This door closes the cell well in the back of a toy robot. A child must not get it open without a tool, even after 850 mm drops. Yearly need: 100,000.

Datum: x from the middle, z above the table, depth from the back's outer face.
- Well opening: x ±24.4, z 156.5 to 191.5. The cells' tops lie at least 2.3 mm deep.
- Recess round it: 1.6 mm deep, x ±26.2, z 156.5 to 194.5. Its lower corners are cut off, from x = ±24.5 at the foot to z = 158.9 at the sides. A notch, 12.3 mm wide at its foot and 9.3 mm at its top, runs on up to z = 201.
- Below the recess the shell is a 1.8 mm lip. Behind the lip are two pockets, 7.6 mm wide, at x = ±11, reaching down to z = 153.9.
- An M3 insert sits at x = 0, z = 195.5. Its screw has a 5.6 mm head. A washer on the shank, behind the door and let into the shell, keeps the screw captive.

The door should finish flush with the back; the screw's head may stand proud.

One screw is quick to undo but holds only one end, so the lower edge has to hook in. Two tabs, 7 mm wide and 1.2 mm thick, reach 1.6 mm below the edge and lie behind the shell's lip with 0.1 mm of clearance. The door goes in 1.6 mm high and slides down. The screw then stops it sliding back up.

The plate is 1.6 mm ABS, flush with the back and 0.7 mm clear of the largest cells. It is 52 mm wide, so it bears on a ledge at each side of the well. A narrow tongue at the top carries the 3.2 mm screw hole over the insert, clear of the cells.

A plain two-plate mould parts on the inner face and steps over each tab, so no side core is needed. The price is a slot of nearly 2 mm above the door once it has slid home.

The model, in FreeCAD:

```python
"""Battery door. It hooks in with two tabs and is held by one captive screw. y points outward; the back's outer face is at y = 35"""

import math
import FreeCAD as App
import Part
from FreeCAD import Vector

DRAFT = 1.0  # skins
BACK_Y = 35
WELL_Z = 174
WELL_HALF = 24.4
WELL_HIGH = 17.5
DOOR_Y, DOOR_SCREW_Z, DOOR_TAB = BACK_Y - 1.6, 195.5, (11, 7, 1.6)  # tabs: x, width, length
DOOR = [(WELL_HALF, WELL_Z - WELL_HIGH + 0.2), (26, 159), (26, 192.7, 1), (6, 192.7), (4.5, 199.3, 2)]


def tan(degrees):
    return math.tan(math.radians(degrees))


def flipped(points):
    return [(-p[0], *p[1:]) for p in reversed(points)]


def both(half):
    """A symmetric outline or set of corners from its right half."""
    return [*half, *flipped([p for p in half if p[0]])]


def outline(points, y, inset=0.0):
    """A closed wire at y through corners (x, z) or (x, z, radius), moved inward by inset."""
    flat = [Vector(p[0], y, p[1]) for p in points]
    corners = []
    for k, p in enumerate(flat):
        come = (p - flat[k - 1]).normalize()
        go = (flat[(k + 1) % len(flat)] - p).normalize()
        corner = p + (come + go).cross(Vector(0, 1, 0)) * (inset / (1 + come.dot(go)))
        if len(points[k]) > 2:
            radius = points[k][2] - inset
            bend = come.getAngle(go)
            leg = radius * math.tan(bend / 2)
            middle = corner + (go - come).normalize() * (radius / math.cos(bend / 2) - radius)
            corners.append([corner - come * leg, middle, corner + go * leg])
        else:
            corners.append([corner])
    edges = []
    for corner, following in zip(corners, corners[1:] + corners[:1]):
        if len(corner) > 1:
            edges.append(Part.Arc(*corner).toShape())
        edges.append(Part.LineSegment(corner[-1], following[0]).toShape())
    return Part.Wire(edges)


x, wide, long = DOOR_TAB
edge = DOOR[0][1]
inset = (BACK_Y - DOOR_Y) * tan(DRAFT)
door = Part.makeLoft([outline(both(DOOR), DOOR_Y), outline(both(DOOR), BACK_Y, inset)], True, True)

tabs = []
for way in (-1, 1):
    profile = [(DOOR_Y + 0.5, edge + 1.5), (DOOR_Y, edge), (DOOR_Y - 0.3, edge), (DOOR_Y - 0.3, edge - long),
               (DOOR_Y - 1.5, edge - long), (DOOR_Y - 1.5, edge + 1.5)]
    corners = [Vector(way * x - wide / 2, y, z) for y, z in profile]
    tabs.append(Part.Face(Part.makePolygon(corners + corners[:1])).extrude(Vector(wide, 0, 0)))
door = door.fuse(tabs).removeSplitter()

screw_hole = Part.makeCylinder(3.2 / 2, 4, Vector(0, DOOR_Y - 1, DOOR_SCREW_Z), Vector(0, 1, 0))
door = door.cut(screw_hole)

result = door
Part.show(result)
```
